- A welded tow hitch slides over a steel hull with about 1 mm of room on each side. This piece fills the gap between hull flank and hitch cheek, so that the bolts clamp solid metal.
- Three M12 bolts cross the gap on each side. From the upper one, in mm forward and up: (0, 0), (0, -52), (34, -88).
- The bolts are already started in closed nuts when it goes in. The only way in is from above.
- The cheek's upper edge runs 25 to 36 above the upper bolt.
- The real gap varies with the welding.
- The hitch takes 5 kN snags, so each bolt must pass about 0.8 kN by friction.
- Wet sand; 80 a year.

The bolts are in place first, so closed holes are out. Two slots open downward instead: a long one that swallows both rear bolts, and a short one for the front bolt. Each is 13.5 wide and ends where the shim comes to rest on its bolt, so it hangs in place while the fitter tightens.

It reaches 15 mm past the bolt centres to the front, to the rear and below, which puts metal under most of each clamped zone. The top runs up to 46 above the upper bolt, some 10 to 21 past the cheek's edge, as a tab to grip when it goes in or comes out.

I cut it from 1 mm stainless 304. Plain steel would rust in the wet joint and swell or waste away, and the clamp force would go with it. The shape is flat and has no bends, so the same outline cut from other thicknesses covers the spread in the gap.

CAD program (FreeCAD, mm):

```python
"""Cheek shim. Drops over the started cheek bolts and hangs on the upper one; its top stands out to be gripped.

Drawn in side view, x forward and y up; the upper bolt is at (-500, 372), not at the origin.
"""

import FreeCAD as App
import Part
from FreeCAD import Vector
import math

CLEAR = {3: 3.4, 4: 4.5, 5: 5.5, 6: 6.6, 8: 9, 10: 11, 12: 13.5}  # ISO 273 medium
CHEEK_BOLTS = [(-500, 320), (-500, 372), (-466, 284)]
SHIM_T, SHIM_TOP, SHIM_LAND = 1, 418, 15  # room for the welded hitch to slide over the hull, filled by a slotted shim


def outline(corners):
    """A closed face through corners (u, v, radius)."""
    arcs = []
    for i, (u, v, radius) in enumerate(corners):
        p = Vector(u, v, 0)
        back = (Vector(*corners[i - 1][:2], 0) - p).normalize()
        ahead = (Vector(*corners[(i + 1) % len(corners)][:2], 0) - p).normalize()
        half = back.getAngle(ahead) / 2
        inward = (back + ahead).normalize()
        run = radius / math.tan(half)
        arcs.append((p + back * run, p + inward * (radius / math.sin(half) - radius), p + ahead * run))
    edges = []
    for i, (start, middle, end) in enumerate(arcs):
        edges.append(Part.Arc(start, middle, end).toShape())
        edges.append(Part.LineSegment(end, arcs[(i + 1) % len(arcs)][0]).toShape())
    return Part.Face(Part.Wire(edges))


(rear, _), (_, high), (front, low) = CHEEK_BOLTS
foot, r = low - SHIM_LAND, CLEAR[12] / 2
shim = outline([
    (rear - SHIM_LAND, foot, 3),
    (front + SHIM_LAND, foot, 3),
    (front + SHIM_LAND, high, 10),
    (rear + SHIM_LAND, SHIM_TOP, 8),
    (rear - SHIM_LAND, SHIM_TOP, 8),
]).extrude(Vector(0, 0, SHIM_T))
for x, z in CHEEK_BOLTS[1:]:
    shim = shim.cut(Part.makeBox(2 * r, z - 0.75 - foot, SHIM_T, Vector(x - r, foot, 0)))
    shim = shim.cut(Part.makeCylinder(r, SHIM_T + 2, Vector(x, z - 0.75, -1)))

result = shim.removeSplitter()
Part.show(result)
```
